This front housing carries a 5.5 kW servo motor on a robot casting; positions are measured back from the mounting face. In front it enters a 114.4 mm bore, meets four M12 threads on a 200 mm circle and holds a 38 × 52 × 7 mm shaft seal, while inside it seats a 40 × 80 × 18 mm bearing ending at 26 mm, a 136 mm brake that has three M5 screws on a 122 mm circle and holds that bearing's outer ring, and at 70 mm a stator, 174 mm across its eight flats, with a 149 mm spigot and four M6 tie rods on a 168 mm circle. A 25 mm square brake socket, with a tail 11 mm in diameter and 12 mm long and four M3 screws 18 mm apart, sits on one flat at 54 mm; the bearing carries up to 3.9 kN, the torque reaches 75 N m, dust and splashes must stay out, and 4,500 are needed a year.

With 4,500 a year a die pays for itself, and aluminium leads the winding's heat into the robot. The casting has 0.7° of draft on its body and 1.5 mm of stock on the seats.

A square plate of 174 mm, 18 mm thick, takes the mounting screws. Behind it the body follows the stator's octagon. That cuts the corners away, and the M12 heads get 4 mm of clearance beside the body.

The bearing's bore is 0.02 mm tight. The ring stands against a shoulder at 8 mm, and the brake, screwed down at 26 mm, closes the other side, so this bearing locates the shaft without a separate cover. The seal sits in the 5 mm pilot and reaches 2 mm behind the mounting face, which keeps the housing short.

A machined step, 4 mm deep, centres the stator. The brake socket has its own flat seat, a 12 mm hole and four M3 threads.

CAD program (build123d, mm):

```python
"""Main motor flange."""

import math
from functools import cache
from typing import NamedTuple
from build123d import *

FLIP = Rot(180, 0, 0)
DRAFT = 1.5
LEAD = 0.8  # lead-in chamfer of bores
PILOT_PLAY = 0.1
PRESS = 0.02
DRILL_POINT = 140
PITCH = {3: 0.5, 4: 0.7, 5: 0.8, 6: 1, 8: 1.25, 10: 1.5, 12: 1.75, 16: 2, 20: 2.5}
TAP_DRILL = {3: 2.5, 4: 3.3, 5: 4.2, 6: 5, 8: 6.8, 10: 8.5, 12: 10.2, 16: 14, 20: 17.5}
CLEARANCE = {3: 3.4, 4: 4.5, 5: 5.5, 6: 6.6, 8: 9, 10: 11, 12: 13.5, 16: 17.5, 20: 22}
CAP_HEAD = {3: (5.5, 2.5), 4: (7, 3), 5: (8.5, 4), 6: (10, 5), 8: (13, 6), 10: (16, 8), 12: (18, 10), 16: (24, 14), 20: (30, 17)}  # ISO 4762: head, key
BEARINGS = {"6004": (20, 42, 12), "6005": (25, 47, 12), "6204": (20, 47, 14), "6205": (25, 52, 15), "6206": (30, 62, 16), "6208": (40, 80, 18), "61916": (80, 110, 16)}
WAYS = {"+X": (1, 0, 0), "-X": (-1, 0, 0), "+Y": (0, 1, 0), "-Y": (0, -1, 0), "+Z": (0, 0, 1), "-Z": (0, 0, -1)}


def facing(way, x=0, y=0, z=0):
    """The plane through a point that looks along +X, -Y and so on."""
    return Plane((x, y, z), x_dir=(0, 1, 0) if "X" in way else (1, 0, 0), z_dir=WAYS[way])


def polar(radius, angle):
    return radius * math.cos(math.radians(angle)), radius * math.sin(math.radians(angle))


def ring(d, count, start=0):
    return [polar(d / 2, start + 360 * k / count) for k in range(count)]


def grid(xs, ys):
    return [(x, y) for x in xs for y in ys]


def rectangle(x0, x1, y0, y1, radius=0):
    return [(x0, y0, radius), (x1, y0, radius), (x1, y1, radius), (x0, y1, radius)]


def square(size, radius=0):
    return rectangle(-size / 2, size / 2, -size / 2, size / 2, radius)


def octagon(flats, radius=0):
    return [(*p, radius) for p in ring(flats / math.cos(math.pi / 8), 8, 22.5)]


def cornered(size, diagonal, radius, reach):
    """A square whose corners are cut off, so that they measure diagonal across, and whose side toward +x is drawn out to reach."""
    a, corner = size / 2, diagonal / math.sqrt(2)
    return mirrored([(x, y, radius) for x, y in ((reach, corner - reach), (corner - a, a), (a - corner, a), (-a, corner - a))])


def mirrored(half):
    """Corners on one side of the x axis, and their mirror images."""
    return [*half, *((c[0], -c[1], *c[2:]) for c in reversed(half) if c[1])]


def outline(corners):
    """A face from corners (x, y) or (x, y, radius)."""
    if sum(a[0] * b[1] - a[1] * b[0] for a, b in zip(corners, [*corners[1:], corners[0]])) < 0:
        corners = corners[::-1]
    points, bends, edges = [Vector(c[0], c[1]) for c in corners], [], []
    for k, (corner, p) in enumerate(zip(corners, points)):
        radius = corner[2] if len(corner) > 2 else 0
        back, on = (points[k - 1] - p).normalized(), (points[(k + 1) % len(points)] - p).normalized()
        half = math.radians(back.get_angle(on)) / 2
        run = radius / math.tan(half)
        bends.append((p + back * run, p + (back + on).normalized() * (radius / math.sin(half) - radius), p + on * run) if radius else (p,))
    for bend, following in zip(bends, [*bends[1:], bends[0]]):
        if len(bend) == 3:
            edges.append(Edge.make_three_point_arc(*bend))
        if (following[0] - bend[-1]).length > 1e-6:
            edges.append(Edge.make_line(bend[-1], following[0]))
    return Face(Wire(edges))


def meridian(profile):
    return Plane.XZ * outline(profile)


def barrel(plane, profile, mode=Mode.ADD):
    """Revolves a profile (radius, height) about the normal of a plane."""
    revolve(plane.location * meridian(profile), Axis(plane.origin, plane.z_dir), mode=mode)


class Seat(NamedTuple):
    """A round face, recess or bore with its floor on a plane. open: the diameter that is clear already; spigot: one that is left standing; mouth: the height of its chamfered rim over the floor, if it has one."""

    name: str
    floor: Plane
    d: float
    height: float
    open: float = 0
    spigot: float = 0
    mouth: float = 0

    def cutters(self):
        r, inner = self.d / 2, self.spigot / 2
        wall = [(r, self.mouth - LEAD), (r + LEAD, self.mouth), (r + LEAD, self.mouth + 0.1), (inner, self.mouth + 0.1)] if self.mouth else [(r, self.height), (inner, self.height)]
        return [self.floor.location * Solid.revolve(meridian([(inner, 0), (r, 0), *wall]), 360, Axis.Z)]


class Pocket(NamedTuple):
    """A flat floor inside rounded corners. free: nothing stands round it, so a face mill takes it."""

    name: str
    floor: Plane
    corners: list
    height: float
    free: bool = False

    def cutters(self):
        return [self.floor.location * Solid.extrude(outline(self.corners), (0, 0, self.height))]


class Ledge(NamedTuple):
    """A flat floor of a width round rounded corners that are left standing."""

    name: str
    floor: Plane
    corners: list
    width: float
    height: float

    def cutters(self):
        inner = outline(self.corners)
        return [self.floor.location * Solid.extrude(pierced(Face(inner.outer_wire().offset_2d(self.width)), inner), (0, 0, self.height))]


class Holes(NamedTuple):
    """Holes into a face. kind: drill, flat (counterbore), ream or tap; depth is that of the full diameter or thread; fine: its pitch, if not coarse."""

    name: str
    face: Plane
    points: list
    d: float
    depth: float
    kind: str = "drill"
    fine: float = 0

    @property
    def drill(self):
        """Diameter and full-diameter depth of the drill."""
        if self.kind == "tap":
            return self.d - self.fine if self.fine else TAP_DRILL[self.d], self.depth + 2 * (self.fine or PITCH[self.d])
        return (round(self.d - 0.3, 1), self.depth + 0.55) if self.kind == "ream" else (self.d, self.depth)

    def cutters(self):
        d, deep = self.drill
        point = 0 if self.kind == "flat" else d / 2 / math.tan(math.radians(DRILL_POINT / 2))
        step = [(d / 2, -self.depth), (d / 2, -deep)] if deep > self.depth else []
        tool = Solid.revolve(meridian([(0, 0), (self.d / 2, 0), (self.d / 2, -self.depth), *step, (0, -deep - point)]), 360, Axis.Z)
        return [self.face.location * Pos(x, y) * tool for x, y in self.points]


class Screws(NamedTuple):
    """A set of cap screws whose heads bear on a face, and that pass through grip before their thread holds. washer: bore, outside and thickness of one that is part of the grip."""

    face: Plane
    points: list
    d: float
    length: float
    grip: float
    washer: tuple = ()

    def moved(self, place):
        return self._replace(face=Plane(place * self.face.location))

    def places(self, frame=Location()):
        return [frame * self.face.location * Pos(x, y) for x, y in self.points]

    def clear(self, name="screw holes"):
        return Holes(name, self.face, self.points, CLEARANCE[self.d], self.grip + 0.5)

    def clear_from_behind(self, name="screw holes"):
        return Holes(name, Plane(self.face.offset(-self.grip).location * FLIP), [(x, -y) for x, y in self.points], CLEARANCE[self.d], self.grip + 0.5)

    def tapped(self, name="threads", depth=0):
        return Holes(name, self.face.offset(-self.grip), self.points, self.d, depth or math.ceil(self.length - self.grip + 1.5 * PITCH[self.d]), "tap")

    def sunk(self, height, name="spot faces"):
        d, under = (self.washer[1] + 1, self.washer[2]) if self.washer else (CAP_HEAD[self.d][0] + 2, 0)
        return Holes(name, self.face.offset(height), self.points, d, height + under, "flat")


def machine(features):
    """Cuts faces and seats first, then the holes."""
    for holes in (False, True):
        tools = [tool for f in features if isinstance(f, Holes) == holes for tool in f.cutters()]
        if tools:
            add(tools, mode=Mode.SUBTRACT)


def pierced(face, *openings):
    return Face(face.outer_wire(), [o.outer_wire() for o in openings])


class Key(NamedTuple):
    """A parallel key to DIN 6885 A, and how deep it lies in the shaft."""

    width: float
    height: float
    length: float
    sunk: float

    def seat(self, d, z):
        """The keyseat on the +x side of a shaft along z."""
        return Pocket("keyseat", facing("+X", d / 2 - self.sunk, 0, z), rectangle(-self.width / 2, self.width / 2, -self.length / 2, self.length / 2, self.width / 2), self.sunk + 1)

    def reach(self, d):
        """From the axis to the floor of the hub's keyway."""
        return d / 2 - self.sunk + self.height + 0.3

    def way(self, d):
        return outline(rectangle(0, self.reach(d), -self.width / 2, self.width / 2))


class Motor(NamedTuple):
    """A servo motor. Its mounting face is z = 0, the shaft points to -z and the plugs to +x."""

    size: float  # square flange
    body: float  # across the flats
    flange: float
    pilot: float
    circle: float
    screw: float
    shaft: float
    out: float
    stator: tuple
    end: float  # of the rear housing
    dome: tuple  # across the flats, top
    rotor: tuple  # seat, magnets
    shrink: float  # interference of rotor and brake hub
    room: float  # inside of the housings
    front: str
    rear: str
    tie: tuple  # circle, thread, length
    key: Key
    end_screw: float


MAIN = Motor(174, 174, 18, 114.3, 200, 12, 32, 79, (70, 163), 208, (78, 255), (50, 104), 0.06, 146, "6208", "6206", (168, 6, 130), Key(10, 8, 30, 5), 10)
SMALL = Motor(130, 124, 12, 110, 145, 8, 19, 58, (70, 152), 196, (72, 240), (34, 68), 0.05, 104, "6205", "6204", (119, 5, 120), Key(6, 6, 18, 3.5), 6)
MOTOR_PILOT, MOTOR_CORNER, DIE_STOCK = 5, 8, 1.5
SEAL_WIDTH = 7
BRAKE_Z = 26
BRAKE_HEIGHT = 28
FLANGE_CORNERS, LEDGE_STOCK = 166, 1  # the small flange is cut round across its corners and flat on its back, which centre and seat it in the forearm
SOCKET_REACH, FLANGE_SPIGOT = 76, 7  # a small motor passes its hole in the forearm with its socket on; a nose of the flange, with a spigot for the O-ring, shuts that way
CAP_DRAFT = 3
GUARD_HEIGHT = 38
GUARD_SPAN = (62, 86)
SIGNAL_THREAD = (12, 1)


class Receptacle(NamedTuple):
    """A circular socket on a square flange with its own seal. It is wired outside the motor and screwed on without turning."""

    size: float
    pitch: float  # of its four screws
    thread: tuple  # of the plug's coupling nut
    hole: float
    tail: float  # how far it reaches into the hole

    @property
    def screws(self):
        return Screws(Plane.XY.offset(SOCKET_FLANGE), grid(*[(-self.pitch / 2, self.pitch / 2)] * 2), 3, 8, SOCKET_FLANGE)

    def cuts(self, place, wall):
        return [Pocket("socket seat", Plane(place), square(self.size + 4, 5), 3), Holes("socket hole", Plane(place), [(0, 0)], self.hole, wall, "flat"), self.screws.moved(place).tapped("socket threads")]


SOCKET_FLANGE = 3
BRAKE_SOCKET = Receptacle(25, 18, SIGNAL_THREAD, 12, 12)


def round_motor(gap):
    """The outline that keeps a gap round a small motor's body and its socket."""
    return cornered(SMALL.body + 2 * gap, SMALL.body + 2 * gap, MOTOR_CORNER + gap, SOCKET_REACH + gap)


def tie_rods(m):
    return Screws(facing("+Z", z=m.stator[0] - 2 * m.tie[1] + m.tie[2]), ring(m.tie[0], 4, 22.5), m.tie[1], m.tie[2], m.tie[2] - 2 * m.tie[1])


def brake_screws(m):
    return Screws(facing("+Z", z=BRAKE_Z + BRAKE_HEIGHT - 6), ring(m.room - 24, 3, 60), 5, 30, BRAKE_HEIGHT - 6)


def front_bearing_z(m):
    """The brake's face holds this bearing's outer ring on its shoulder."""
    return BRAKE_Z - BEARINGS[m.front][2]


def plug_places(m):
    """Power, brake and encoder plug; the small motor's brake shares the power plug."""
    power = facing("+X", m.body / 2 - 2, 0, m.end - 24).location
    on_wall = lambda x, draft, rise: Pos(x, 0, m.end) * Rot(0, -draft, 0) * facing("+X", z=rise).location
    if m is SMALL:
        return power, None, on_wall(m.dome[0] / 2 + 2, CAP_DRAFT, m.dome[1] - m.end - 14)
    return power, facing("+X", m.body / 2 - 2, 0, 54).location, on_wall(GUARD_SPAN[1], DRAFT, GUARD_HEIGHT - 15)


def motor_flange_room(m):
    seat, low = BEARINGS[m.front][1] / 2 - DIE_STOCK, -MOTOR_PILOT - DIE_STOCK
    return [(0, low), (m.shaft / 2 + 2, low), (m.shaft / 2 + 3, front_bearing_z(m) + 2), (seat - 0.5, front_bearing_z(m) + 2), (seat, BRAKE_Z + DIE_STOCK),
            (m.room / 2 - 1.5, BRAKE_Z + DIE_STOCK, 2), (m.room / 2 + 0.5, m.stator[0] + DIE_STOCK), (0, m.stator[0] + DIE_STOCK)]


@cache
def cast_motor_flange(m):
    top, back, half = m.stator[0] + DIE_STOCK, m.flange + LEDGE_STOCK * (m is SMALL), m.size / 2 + 0.3
    plate = square(2 * half, 14) if m is MAIN else mirrored([(FLANGE_CORNERS / 2 + DIE_STOCK, 30, 14), (55, half, 14), (-half, half, 14)])
    with BuildPart() as flange:
        extrude(facing("+Z", z=back) * outline(octagon(m.body, MOTOR_CORNER)), top - back, taper=0.7)
        extrude(facing("-Z", z=back) * outline(plate), back + DIE_STOCK, taper=DRAFT)
        if m is SMALL:
            extrude(facing("+Z", z=back) * outline(round_motor(0)), FLANGE_SPIGOT, taper=0.7)
        barrel(Plane.XY, [(0, 0), (m.pilot / 2 + 2, 0), (m.pilot / 2 + DIE_STOCK, -MOTOR_PILOT - DIE_STOCK), (0, -MOTOR_PILOT - DIE_STOCK)])
        barrel(Plane.XY, motor_flange_room(m), Mode.SUBTRACT)
    return flange.part


def seal_size(m):
    """Radial shaft seal to DIN 3760: bore, outside."""
    return (38, 52) if m is MAIN else (24, 35)


def motor_flange_cuts(m):
    seat = front_bearing_z(m)
    return [
        Seat("mounting face", facing("-Z"), m.size * 1.4, MOTOR_PILOT + 2, spigot=m.pilot),
        Seat("pilot's end", facing("-Z", z=-MOTOR_PILOT), m.pilot + 4, DIE_STOCK, m.shaft),
        Seat("seal seat", facing("-Z", z=SEAL_WIDTH - MOTOR_PILOT), seal_size(m)[1], SEAL_WIDTH, m.shaft, mouth=SEAL_WIDTH),
        Seat("stator face", facing("+Z", z=m.stator[0]), m.body * 1.1, DIE_STOCK, m.room - 4),
        Seat("stator pilot", facing("+Z", z=m.stator[0] - 4), m.room + 3 + PILOT_PLAY, 4, m.room - 4, mouth=4),
        Seat("brake seat", facing("+Z", z=BRAKE_Z), m.room - 6, DIE_STOCK + 1, BEARINGS[m.front][1] - 6),
        Seat("bearing seat", facing("+Z", z=seat), BEARINGS[m.front][1] - PRESS, BRAKE_Z - seat, m.shaft, mouth=BRAKE_Z - seat),
        Seat("shaft hole", facing("+Z", z=SEAL_WIDTH - MOTOR_PILOT - 1), seal_size(m)[1] - 4, seat + MOTOR_PILOT - SEAL_WIDTH + 1, m.shaft),
        Seat("inner ring relief", facing("+Z", z=seat - 1), BEARINGS[m.front][1] - 10, 1, seal_size(m)[1] - 4),
        Holes("mounting holes", facing("-Z"), ring(m.circle, 4, 45), CLEARANCE[m.screw], m.flange + 0.5),
        tie_rods(m).tapped("tie rod threads"),
        brake_screws(m).tapped("brake threads"),
        *(BRAKE_SOCKET.cuts(plug_places(m)[1], 15) if m is MAIN else [
            Seat("corners", facing("-Z", z=m.flange + LEDGE_STOCK + 0.5), FLANGE_CORNERS + 24, m.flange + LEDGE_STOCK + DIE_STOCK + 0.5, spigot=FLANGE_CORNERS),
            Ledge("back of the flange", facing("+Z", z=m.flange), round_motor(0.05), 26, LEDGE_STOCK)]),
    ]


casting = cast_motor_flange(MAIN)
cuts = motor_flange_cuts(MAIN)

with BuildPart() as piece:
    add(casting)
    machine(cuts)

result = piece.part
```
